When power fails, a bolt stops a hardened steel star wheel on the motor shaft of a robot joint. The wheel must then slip before the gear is harmed. It turns freely on the shaft, and one of these parts lies on each side of it and turns with the shaft.

- Star wheel: hub 24 mm across.
- Shaft: 13.96 mm in diameter with one flat, 6.38 mm from its axis.
- Disc springs, 23.7 mm outside and 14.3 mm inside, press the pack together: 80 N, 160 N or 240 N, depending on the joint. Their outer edge rests on one of the two parts; the other lies on a shoulder of the shaft, 15 mm in diameter.
- Slip torque wanted at 240 N: about 0.84 N m, dry.
- It slips rarely, and must not seize after months at rest.
- Keep it thin: the shaft is short, and 1 mm is available for each.
- 720 a year.

Bronze on hardened steel does not seize when dry, and its friction of about 0.18 is fairly steady. I use phosphor bronze sheet, 0.8 mm thick, cut by laser and tumbled to take off the burr that would otherwise score the wheel.

The ring is 24 mm outside, like the wheel's hub, and 14.1 mm inside. The springs press one washer near its rim, at a radius of about 11.8 mm, and the shoulder bears the other near its bore, at about 7.3 mm. So the two faces give 0.18 × 240 × (0.0118 + 0.0073) = 0.83 N m, as wanted. The friction value is an estimate, so the slip torque has to be tested.

To turn with the shaft, the bore has a flat 6.45 mm from the centre, 0.07 mm clear of the shaft's. The washer under the springs passes on the larger share of the torque, 0.18 × 240 × 0.0118 = 0.51 N m. The edge of the shaft's flat meets the washer's flat 2.7 mm off its middle, so that is 190 N, which the bronze bears. One flat needs no separate key, and the washer can still slide along the shaft as the springs press.

CAD program (CadQuery, mm):

```python
"""Friction washer. One lies on each side of the star wheel, keyed to the shaft. At a friction of 0.18 each disc spring gives about 0.28 N m here,
and 28 N m at the joint, behind its 100 to 1 gear: the brakes slip at about 84, 56 and 28 N m, over twice the worst load and under what the gears bear for a moment."""

import cadquery as cq

SHAFT_END = 14
SHAFT_FLAT = 0.6
STAR_HUB = 12
FRICTION_T = 0.8

washer = (
    cq.Workplane("XY")
    .circle(STAR_HUB)
    .circle(SHAFT_END / 2 + 0.05)
    .extrude(FRICTION_T)
)
key = (
    cq.Workplane("XY")
    .center(SHAFT_END / 2 + 0.05, 0)
    .rect(2 * SHAFT_FLAT, SHAFT_END / 2)
    .extrude(FRICTION_T)
)

result = washer.union(key)
```
